Two thrust bearings sit in a housing at the end of a slide's rail. Something has to clamp their outer rings and also carry the rubber strip that stops the carriage. Datum: the screw's axis at the housing's face; lengths run toward the carriage.

- Bearing bore 17 mm; the outer rings end 1 mm inside the face, give or take their width tolerance. Inner rings, 9.5 mm across, turn with the screw.
- Threads: four M2.5, 6.6 mm deep, at ±11.5, ±5 mm.
- Housing's face: its top edge is 13 mm above the axis.
- Screw: 8 mm, turning.
- Rail channel round the piece: 33 mm wide, floor 10 mm below the axis.
- Buffer: 16 × 2.8 × 2 mm, bonded, centred 7 mm above the axis, its free face at 6 mm.
- Thrust up to 850 N from the bearings; the carriage may strike the buffer as hard.
- Volume: 200 a year.

The bearing stack varies in width, so the plate must never bottom on the housing before it clamps. I give it a spigot that reaches 1 mm into the bore and hold the plate 0.3 mm off the face. The four M2.5 screws then always pull on the rings, at about 850/4 = 212 N each from thrust. The spigot is relieved to 13 mm inside, so it touches only the outer ring.

It is milled from 6061-T6 flat bar. The plate is 4.7 mm thick, with the screw heads sunk 2.8 mm. At 30 mm wide and 9.2 mm below the axis it clears the channel by 1.5 mm at each side and 0.8 mm at the floor. The 9 mm bore leaves 0.5 mm round the screw.

A pocket 1 mm deep locates the buffer, so the glue isn't alone in keeping it from sliding sideways. The strip stands 1 mm proud, which brings its face to 6 mm.

The model, in FreeCAD:

```python
"""Retainer. x = 0 is the housing's face and x runs into the housing, so lengths toward the carriage are negative here."""

import FreeCAD as App
import Part
from FreeCAD import Vector

X = Vector(1, 0, 0)
SLIP = 0.04  # comes off a spigot


def pair(y, z=0):
    return [(-y, z), (y, z)]


def four(y, z):
    return pair(y, -z) + pair(y, z)


BUFFER_L = 16
BUFFER_H = 2.8
FIXED_BEARING = (6, 17, 6)
HOUSING_FLANGE_TOP = 13
RETAINER_SPIGOT = 1
RETAINER_BOLTS = four(11.5, 5)
RETAINER_T, RETAINER_W, RETAINER_BOTTOM, RETAINER_R = 5, 30, -9.2, 1.5
BUFFER_Z, BUFFER_SINK, RETAINER_BORE, RETAINER_RELIEF = 7, 1, 9, 13
RETAINER_GAP = 0.3  # the plate stands off, so that its spigot clamps the outer rings whatever their width
RETAINER_HOLE_D, RETAINER_COUNTERBORE = 2.9, (5, 2.8)


def block(x, length, y0, y1, z0, z1, r):
    """A box from x along the axis, its four long edges rounded."""
    box = Part.makeBox(length, y1 - y0, z1 - z0, Vector(x, y0, z0))
    return box.makeFillet(r, [e for e in box.Edges if e.BoundBox.XLength > length / 2])


def rod(x, d, length, y=0, z=0):
    return Part.makeCylinder(d / 2, length, Vector(x, y, z), X)


def spigot(x, d, length, lead):
    body = rod(x, d, length - lead)
    tip = Part.makeCone(d / 2, d / 2 - lead, lead, Vector(x + length - lead, 0, 0), X)
    return body.fuse(tip)


plate = block(-RETAINER_T, RETAINER_T - RETAINER_GAP, -RETAINER_W / 2, RETAINER_W / 2, RETAINER_BOTTOM, HOUSING_FLANGE_TOP, RETAINER_R)
body = plate.fuse(spigot(-RETAINER_GAP, FIXED_BEARING[1] - SLIP, RETAINER_GAP + RETAINER_SPIGOT, 0.3)).removeSplitter()

body = body.cut(rod(0, RETAINER_RELIEF, RETAINER_SPIGOT))
body = body.cut(rod(-RETAINER_T, RETAINER_BORE, RETAINER_T))

w, h = BUFFER_L + 1.4, BUFFER_H + 0.4
body = body.cut(block(-RETAINER_T, BUFFER_SINK, -w / 2, w / 2, BUFFER_Z - h / 2, BUFFER_Z + h / 2, 1))

for y, z in RETAINER_BOLTS:
    body = body.cut(rod(-RETAINER_T, RETAINER_HOLE_D, RETAINER_T - RETAINER_GAP, y, z))
    body = body.cut(rod(-RETAINER_T, RETAINER_COUNTERBORE[0], RETAINER_COUNTERBORE[1], y, z))

result = body.removeSplitter()
Part.show(result)
```
